- The outer skin of a laboratory instrument's control panel, sloped toward the user. Gloved fingers press it; it is wiped with 70% ethanol.
- Datum: panel centre, x across, y up the slope.
- It lies in a recess 0.3 deep, 178.4 wide and 99.4 high on the centre line, where its floor runs from y = −48.7 to 50.7. The recess's walls stand upright in the instrument, so on the 42° slope they lean 0.27 up the panel over that depth. Upper edge bowed to R 640, lower to R 280; corners about 9 and 16.
- Eight switch buttons, 3.5 across, end 0.7 above the recess floor: (±64, 18.5), (±64, −19.5), (±25, −19.5), (0, −5.5), (0, −33.5). Each moves 0.25 at 1.3 N, and must not be held down by the film.
- Display glass 83 × 18.6 at (0, 18.5), behind a clear pane of 92 × 27.5 flush with the recess floor.
- Yearly need: 2,000.

One unbroken polyester sheet over all the keys leaves no gap for liquid, and PET stands ethanol. At 0.254 mm it lies just below the panel's face in the 0.3 mm recess, so a cloth doesn't catch its edge. It is 0.2 mm smaller than the recess's floor at the top and sides, and stuck down. The lower wall leans in by 0.23 mm over the film's thickness, so with 0.2 mm there too the film would foul it by 0.03 mm. The lower edge therefore lies 0.4 mm inside the floor's, which leaves 0.17 mm free at the film's face and 0.13 mm at the recess's mouth, where the film goes in. The keys stay centred over their buttons.

The buttons rise 0.7 mm above the floor, so a flat film would press them all the time. Each key is formed warm into a low dome 0.8 mm high, which leaves 0.1 mm of play. The rims slope at 45°, so the sheet isn't drawn sharply.

The four outer keys are 16 mm across and the four arrows 14 mm. The arrows' centres are at least 28 mm apart, enough for a gloved finger.

Over the display the film is cut out, 80 × 17.5 mm, so the user looks through the clear pane alone. The pane is larger by 5 mm or more all round, and the film sticks to that border. Window and outline are trimmed after forming, so they sit true to the keys.

The part in build123d (millimetres):

```python
"""Keypad film."""

from build123d import *

CUT = Mode.SUBTRACT
FILM_W = 178
FILM_TOP = 50.5
FILM_LOW = -48.3  # 0.4 inside the recess's floor, as the lower wall leans in over the film
FILM_BOWS = (640, 280)
FILM_CORNERS = (9, 16)
FILM_T = 0.254
EMBOSS = 0.8
LCD_Y, LCD_WINDOW = 18.5, (80, 17.5)
KEY_X, KEY_Y, ARROW_X, ARROW_Y, KEY_D, ARROW_D = 64, -19.5, 25, 14, 16, 14
KEYS = {"multi step": (-KEY_X, LCD_Y, KEY_D), "short mix": (KEY_X, LCD_Y, KEY_D), "menu": (-KEY_X, KEY_Y, KEY_D), "start": (KEY_X, KEY_Y, KEY_D),
        "left": (-ARROW_X, KEY_Y, ARROW_D), "right": (ARROW_X, KEY_Y, ARROW_D), "up": (0, KEY_Y + ARROW_Y, ARROW_D), "down": (0, KEY_Y - ARROW_Y, ARROW_D)}


def film_outline(grow):
    with BuildSketch() as film:
        Rectangle(FILM_W + 2 * grow, 200)
        for y, r in ((FILM_TOP - FILM_BOWS[0], FILM_BOWS[0]), (FILM_LOW + FILM_BOWS[1], FILM_BOWS[1])):
            with Locations((0, y)):
                Circle(r + grow, mode=Mode.INTERSECT)
        fillet(film.vertices().group_by(Axis.Y)[-1], FILM_CORNERS[0] + grow)
        fillet(film.vertices().group_by(Axis.Y)[0], FILM_CORNERS[1] + grow)
    return film.face()


def key_domes(z):
    return [Solid.make_cone(d / 2, d / 2 - EMBOSS, EMBOSS, Plane((x, y, z))) for x, y, d in KEYS.values()]


with BuildPart() as film:
    extrude(film_outline(0), FILM_T, dir=(0, 0, 1))
    add(key_domes(FILM_T))
    add(key_domes(0), mode=CUT)
    with BuildSketch(Plane((0, LCD_Y, 0))):
        RectangleRounded(*LCD_WINDOW, 1)
    extrude(amount=FILM_T, mode=CUT)

result = film.part
```
